A glue robot's table has to travel along a fixed drip cover that hides its guide. Your part links the carriage below that cover to the table above it.

Datum: the carriage's top face, on the cover's centreline.

- Carriage: a face 20 mm wide and 102 mm long, centred 7 mm to one side. M5 threads at 0 and 24 mm either way along the travel; 5 mm dowels at 42 mm either way, standing 4 mm proud.
- Cover: 144 mm wide, top at +22 mm, side edges down to +12 mm. It runs through the whole travel.
- Deck: 3 mm below the datum.
- Table: underside at +31 mm, 196 mm wide. M5 screws at 82 mm across and 45 mm along, either way; dowels at 82 mm across, on the middle.

Payload is 60 N, possibly all on one side, and the table weighs 6 N. Silicone may drip on it. Quantity: 600 a year.

The cover can't be cut, so the link must go under it and up both sides. I make it a U, milled from 6061 plate.

The floor is 10 mm thick and stays 2 mm below the cover's edges. The two cheeks are 12 mm thick and 152 mm apart, which leaves 4 mm beside the cover. Their outside width of 176 mm centres them on the table's screws.

With 66 N all on the far cheek, the lever to the carriage's edge is 79 mm. Over the 110 mm length that gives 66 x 79 / 1 833 = 2.8 MPa, and the floor bends about 0.02 mm.

Three M5 heads are sunk 6 mm in the floor, so they pass under the cover. The cheeks have blind M5 threads 11 mm deep and dowel holes 12 mm deep. Two shallow reamed holes underneath find the carriage's dowels, so the table returns square after service.

The part in build123d (millimetres):

```python
"""Table yoke."""

import functools
import math
from build123d import *

PITCH = {3: 0.5, 4: 0.7, 5: 0.8, 6: 1, 8: 1.25, 10: 1.5, 12: 1.75}
CLEAR = {3: 3.4, 4: 4.5, 5: 5.5, 6: 6.6, 8: 9}
COUNTERBORE = {3: 6.5, 4: 8, 5: 10, 6: 11, 8: 15}
DOWEL_CORE = 4.9
DOWEL_TIGHT = 4.98
DOWEL_CLOSE = 5.02  # reamed to slip over the carriage's dowels
TABLE_X = 107
TABLE_T = 8
TABLE_Z = 192
TABLE_SCREWS = [(x, y) for x in (-82, 82) for y in (-45, 45)]
TABLE_DOWELS = [(-82, 0), (82, 0)]
Y_BELT_X = 119
YOKE_W, YOKE_L, YOKE_Z, YOKE_FLOOR, CHEEK_T = 176, 110, 153, 10, 12
WEB_Y = -5
WEB_SCREWS = (-24, 0, 24)
WEB_DOWELS = (-42, 42)
CUT = Mode.SUBTRACT
FACING = {"+Z": (0, 0, 0), "-Z": (180, 0, 0), "+X": (0, 90, 0), "-X": (0, -90, 0), "+Y": (-90, 0, 0), "-Y": (90, 0, 0)}


def sites(facing, level, points, frame=Pos()):
    """Places on a face, their z pointing out of it; the points are the two other coordinates, in the order x, y, z."""
    k = "XYZ".index(facing[1])
    return [frame * Location((*p[:k], level, *p[k:]), FACING[facing]) for p in points]


def block(x0, x1, y0, y1, z0, z1, mode=Mode.ADD):
    with Locations(((x0 + x1) / 2, (y0 + y1) / 2, (z0 + z1) / 2)):
        Box(abs(x1 - x0), abs(y1 - y0), abs(z1 - z0), mode=mode)


def outline(*corners):
    """A closed sketch through corners; a third number rounds that corner."""
    with BuildSketch() as sketch:
        Polygon(*[c[:2] for c in corners], align=None)
        for corner in corners:
            if len(corner) > 2:
                fillet(sketch.vertices().sort_by_distance(corner[:2])[0], corner[2])
    return sketch.sketch


@functools.cache
def spun(*profile):
    with BuildPart() as part:
        revolve(outline(*profile).moved(Plane.XZ.location), Axis.Z)
    return part.part


def turned(profile, places=(Pos(),), mode=Mode.ADD):
    """Revolves a profile of (radius, z) about the z of each place."""
    solid = spun(*profile)
    with Locations(*places):
        add(solid, mode=mode)


def point_of(d):
    """The length of a 140 degree drill's point."""
    return d / 2 * math.tan(math.radians(20))


def tapped(places, m, depth, pitch=None):
    """A blind thread of that depth, drilled three pitches deeper."""
    pitch = pitch or PITCH[m]
    core, deep = round(m - pitch, 1), depth + 3 * pitch
    turned([(0, 0), (m / 2, 0), (m / 2, -depth), (core / 2, -depth), (core / 2, -deep), (0, -deep - point_of(core))], places, CUT)


def counterbored(places, m, through, sink):
    head, shank = COUNTERBORE[m] / 2, CLEAR[m] / 2
    turned([(0, 0), (head, 0), (head, -sink), (shank, -sink), (shank, -through), (0, -through)], places, CUT)


def dowelled(places, depth, d=DOWEL_TIGHT):
    """A blind reamed hole with a lead-in."""
    r, core = d / 2, DOWEL_CORE
    turned([(0, 0), (r + 0.3, 0), (r, -0.3), (r, -depth), (core / 2, -depth), (core / 2, -depth - 1), (0, -depth - 1 - point_of(core))], places, CUT)


YOKE_H, YOKE_WEB_X = TABLE_Z - TABLE_T - YOKE_Z, Y_BELT_X + WEB_Y - TABLE_X

with BuildPart() as part:
    block(-YOKE_W / 2, YOKE_W / 2, -YOKE_L / 2, YOKE_L / 2, 0, YOKE_H)
    block(CHEEK_T - YOKE_W / 2, YOKE_W / 2 - CHEEK_T, -YOKE_L / 2, YOKE_L / 2, YOKE_FLOOR, YOKE_H, CUT)
    counterbored(sites("+Z", YOKE_FLOOR, [(YOKE_WEB_X, y) for y in WEB_SCREWS]), 5, YOKE_FLOOR, 6)
    tapped(sites("+Z", YOKE_H, TABLE_SCREWS), 5, 11)
    dowelled(sites("+Z", YOKE_H, TABLE_DOWELS), 12)
    dowelled(sites("-Z", 0, [(YOKE_WEB_X, y) for y in WEB_DOWELS]), 4.5, DOWEL_CLOSE)

result = part.part
```
